This block is the front end of a combat robot's sliding ram: it holds a spike that takes head-on blows, and pulls the links that shut two jaws. Take the ram's axis, level with the link pins, as datum. The 6 mm pins lie across it, 19 mm above and 28 below; each pair of links leaves 7 mm between its bars. The ram's tube starts 16 mm behind, with a bore 16 in diameter and 17 deep and a 4 mm cross hole 10 from its face.

The spike leaves 16 mm ahead, pointing 7° upward from the datum. Its shank is 10 in diameter and 22 long, with a 3 mm cross hole 15 from where it emerges. The actuator pulls with 750 N. If the upper jaw jams open, its links load their pin with 2.9 kN, 15° off vertical. One a year, and light.

The jammed jaw sets the strength. At the upper pin 2,900 N bears on 6 x 6 mm, or 80 MPa, and the metal beside the hole, 10 x 6 mm, sees 48 MPa. 7075 takes that at a third of steel's weight. It is milled from flat bar and anodised.

The ears are 6 mm thick, half a millimetre clear of the links on each side, and their holes are 6.03 mm for the pins. Round the spike the block thickens to 16 x 20 mm, which leaves 3 mm of wall beside a 10.1 mm socket. The socket takes the whole shank, and the spike's end seats on the cone that the drill leaves, so a straight blow goes into solid metal and not into the pin. The nose is cut square to the spike.

Behind, a tenon 15.96 mm in diameter and 16 long plugs the tube. The block's shoulder pushes on the tube in a blow; the 4 mm pin only carries the pull. Fillets of 3.5 mm ease the ears into the block.

The model, in FreeCAD:

```python
"""Crosshead. Holds the spike by its full shank, and plugs the ram's tube. Drawn on its side: x runs back along the ram's axis, y is up."""

from math import cos, radians, sin, tan
import FreeCAD as App
import Part
from FreeCAD import Vector

AFT = Vector(1, 0, 0)
LEAD_IN = 0.5
SLIP = 0.04
LINK_HOLE = 6.03
BARREL_L = 32
BARREL_W = 16
BARREL_H = 20
EAR_T = 6
EARS = (19, -28)
EAR_R = 8
EAR_FILLET = 3.5
SPIKE_RISE = 7
SPIKE_SOCKET, SPIKE_SHANK, SPIKE_PIN_D, SPIKE_PIN_AT = 10.1, 22, 3, 15
TENON_D = 16
TENON_L = 16
TENON_PIN_D = 4
TENON_PIN_AT = 10


def polar(radius, angle):
    return Vector(radius * cos(radians(angle)), radius * sin(radians(angle)), 0)


def ear_edges(y, side):
    """Outline of one ear, filleted into the barrel; side is 1 for the upper ear, -1 for the lower."""
    half = BARREL_H / 2
    foot_x, foot_y = EAR_R + EAR_FILLET, half + EAR_FILLET
    mid = EAR_FILLET * cos(radians(45))
    start = Vector(side * foot_x, side * half, 0)
    start_mid = Vector(side * (foot_x - mid), side * (foot_y - mid), 0)
    rise_from = Vector(side * EAR_R, side * foot_y, 0)
    rise_to = Vector(side * EAR_R, y, 0)
    tip = Vector(0, y + side * EAR_R, 0)
    fall_from = Vector(-side * EAR_R, y, 0)
    fall_to = Vector(-side * EAR_R, side * foot_y, 0)
    end_mid = Vector(-side * (foot_x - mid), side * (foot_y - mid), 0)
    end = Vector(-side * foot_x, side * half, 0)
    return [
        Part.Arc(start, start_mid, rise_from).toShape(),
        Part.makeLine(rise_from, rise_to),
        Part.Arc(rise_to, tip, fall_from).toShape(),
        Part.makeLine(fall_from, fall_to),
        Part.Arc(fall_to, end_mid, end).toShape(),
    ]


def crosshead_plan(ears):
    """Side view of the crosshead, without its tenon; its nose is square to the spike."""
    half, rise = BARREL_H / 2, radians(SPIKE_RISE)
    nose = [Vector(-BARREL_L / 2 / cos(rise) + y * tan(rise), y, 0) for y in (half, -half)]
    back = [Vector(BARREL_L / 2, -half, 0), Vector(BARREL_L / 2, half, 0)]
    if not ears:
        return Part.Face(Part.makePolygon([*nose, *back, nose[0]]))
    foot = EAR_R + EAR_FILLET
    edges = [
        Part.makeLine(nose[0], nose[1]),
        Part.makeLine(nose[1], Vector(-foot, -half, 0)),
        *ear_edges(EARS[1], -1),
        Part.makeLine(Vector(foot, -half, 0), back[0]),
        Part.makeLine(back[0], back[1]),
        Part.makeLine(back[1], Vector(foot, half, 0)),
        *ear_edges(EARS[0], 1),
        Part.makeLine(Vector(-foot, half, 0), nose[0]),
    ]
    return Part.Face(Part.Wire(edges))


def slab(plan, thickness):
    """The plan made solid, half its thickness to each side."""
    return plan.translated(Vector(0, 0, -thickness / 2)).extrude(Vector(0, 0, thickness))


def cross_hole(point, diameter):
    """A drill right through the crosshead, from side to side."""
    return Part.makeCylinder(diameter / 2, 2 * BARREL_W, point - Vector(0, 0, BARREL_W))


barrel = slab(crosshead_plan(False), BARREL_W)
ears = slab(crosshead_plan(True), EAR_T)
tenon = Part.makeCylinder((TENON_D - SLIP) / 2, TENON_L, Vector(BARREL_L / 2, 0, 0), AFT)
tenon_end = [e for e in tenon.Edges if e.BoundBox.XMin > BARREL_L / 2 + TENON_L - 0.01]
tenon = tenon.makeChamfer(LEAD_IN, tenon_end)
head = barrel.fuse(ears).removeSplitter().fuse(tenon).removeSplitter()

for y in EARS:
    head = head.cut(cross_hole(Vector(0, y, 0), LINK_HOLE))

mouth = polar(BARREL_L / 2, 180 - SPIKE_RISE)
inward = polar(1, -SPIKE_RISE)
depth = SPIKE_SHANK - LEAD_IN / 2
head = head.cut(Part.makeCylinder(SPIKE_SOCKET / 2, depth, mouth, inward))
# the drill's point, on which the spike's end seats
head = head.cut(Part.makeCone(SPIKE_SOCKET / 2, 0, 0.3 * SPIKE_SOCKET, mouth + inward * depth, inward))

head = head.cut(cross_hole(polar(BARREL_L / 2 - SPIKE_PIN_AT, 180 - SPIKE_RISE), SPIKE_PIN_D))
head = head.cut(cross_hole(Vector(BARREL_L / 2 + TENON_PIN_AT, 0, 0), TENON_PIN_D))

result = head.removeSplitter()
Part.show(result)
```
